Hinge pin that lets a load-bearing leg swing sideways, 10° in and 25° out. It stays still in a fork while the thigh block turns on it.

From the middle of the fork: the ears are 7 mm thick, with outer faces at ±27 mm and holes reamed to 12 mm. Between them the block runs on two PTFE-lined bushes of 12 mm bore and 12 mm length, centred at ±13.9 mm. A cap closes each ear. It has a recess 12.2 mm wide and 1 mm deep for the pin's end and, behind it, 2 mm of metal with a 6.6 mm hole for a 12 mm long M6 screw.

When one leg takes everything, 143 N m tries to tilt the pin in the fork and 830 N presses down on it. The joint is never greased and works in dust and damp. Yearly need: 100.

The tilting moment sets the steel. At the ears' middles, 47 mm apart, it makes 143 / 0.047 = 3.0 kN, and the weight adds 0.4 kN. That force acts 9.6 mm outside each bush's centre, so the pin bends with 33 N m. On 12 mm of diameter this is about 200 MPa. 42CrMo4 takes it with a wide margin.

The pin is turned, then ground centreless to 11.97 mm, because dry bushes need a smooth, true surface and the pin must still slide through both ears. It is 56 mm long: 54 across the fork and 1 mm into each cap.

Both ends have an M6 thread 12 mm deep, so the 10 mm of screw left behind the cap fits without touching bottom. Screwed to the caps, the pin stands still and the wear stays in the bushes. Half-millimetre chamfers lead it in. The blackening chosen for the pin does not guard it: without oil it lets the steel rust in the damp, and rust scours the bushes' lining. Before the pin is made, its round surface must get hard chrome instead, 0.02 mm thick when finished, with the 11.97 mm ground over the chrome.

The part in FreeCAD (millimetres):

```python
"""Abduction pin."""

import FreeCAD as App
import Part
from FreeCAD import Vector

Z = Vector(0, 0, 1)
BOTH = (-1, 1)
PITCH = {3: 0.5, 4: 0.7, 5: 0.8, 6: 1, 8: 1.25, 10: 1.5, 12: 1.75}
LEAD_IN = 0.5
PIN_D, PIN_L, PIN_PLAY = 12, 56, 0.03


def pilot_depth(d, depth):
    return depth + 3 * PITCH[d]


def drill(at, along, d, depth):
    """A blind tapped hole: the thread, its pilot and the drill point."""
    core = (d - PITCH[d]) / 2
    pilot = pilot_depth(d, depth)
    thread = Part.makeCylinder(d / 2, depth, at, along)
    bore = Part.makeCylinder(core, pilot, at, along)
    point = Part.makeCone(core, 0, 0.6 * core, at + along * pilot, along)
    return thread.multiFuse([bore, point]).removeSplitter()


part = Part.makeCylinder((PIN_D - PIN_PLAY) / 2, PIN_L, Vector(0, 0, -PIN_L / 2))
rims = [e for e in part.Edges if isinstance(e.Curve, Part.Circle)]
part = part.makeChamfer(LEAD_IN, rims)

for s in BOTH:
    part = part.cut(drill(Vector(0, 0, s * PIN_L / 2), Z * -s, 6, 12))

result = part.removeSplitter()
Part.show(result)
```
